A driving camera has to sit on a round aluminium tube, 25.4 mm across, that runs crosswise on a robot's frame. Design the piece between them; 12 a year.

The camera has a flat base, 48 mm wide along the tube and 130 mm long across it, with two M5 threads on its centre line, 32 mm before and behind the tube's axis. It looks 20 degrees below level, and that angle never needs to change once set.

The base should lie 17 mm above the tube's axis, and the camera must come off with an ordinary hex key from below. With its hood it weighs about 0.5 kg; allow 10 g for knocks, so 50 N.

The frame is painted after this piece is on it, and it works in spray and dust.

The angle is fixed for life, so a clamp would only add something that slips. I make a small block that is welded to the tube at 20 degrees and painted with the frame. It is 6061, which welds well to aluminium tube.

The block is 30 mm along the tube, 80 mm across it and 11 mm thick. A 25.4 mm round channel in its underside seats it on the tube and leaves 4.3 mm over the crown, with the top face 17 mm above the axis. The channel also gives two straight seams, 30 mm long, which is ample for 50 N.

Two 5.5 mm holes stand 32 mm either side of the axis. That puts the screw heads about 15 mm clear of the tube, so a hex key reaches them from below. The four edges that run along the tube are rounded to 2 mm.

Profile and channel are milled on edge, and the holes drilled afterwards.

The part in CadQuery (millimetres):

```python
"""Camera saddle."""

import cadquery as cq

CLEAR = {3: 3.4, 4: 4.5, 5: 5.5, 6: 6.6, 8: 9, 10: 11}  # ISO 273 clearance holes
CROSS_D = 25.4
SADDLE, SADDLE_Z, SADDLE_SCREW_Y = (30, 80, 11), 6, 32

cross_tube = cq.Workplane("YZ").circle(CROSS_D / 2).extrude(SADDLE[0], both=True)

saddle = (
    cq.Workplane("XY", origin=(0, 0, SADDLE_Z))
    .box(*SADDLE, centered=(True, True, False))
    .edges("|X")
    .fillet(2)
    .cut(cross_tube)
    .faces(">Z")
    .workplane(origin=(0, 0, 0))
    .pushPoints([(0, -SADDLE_SCREW_Y), (0, SADDLE_SCREW_Y)])
    .hole(CLEAR[5])
)

result = saddle
```
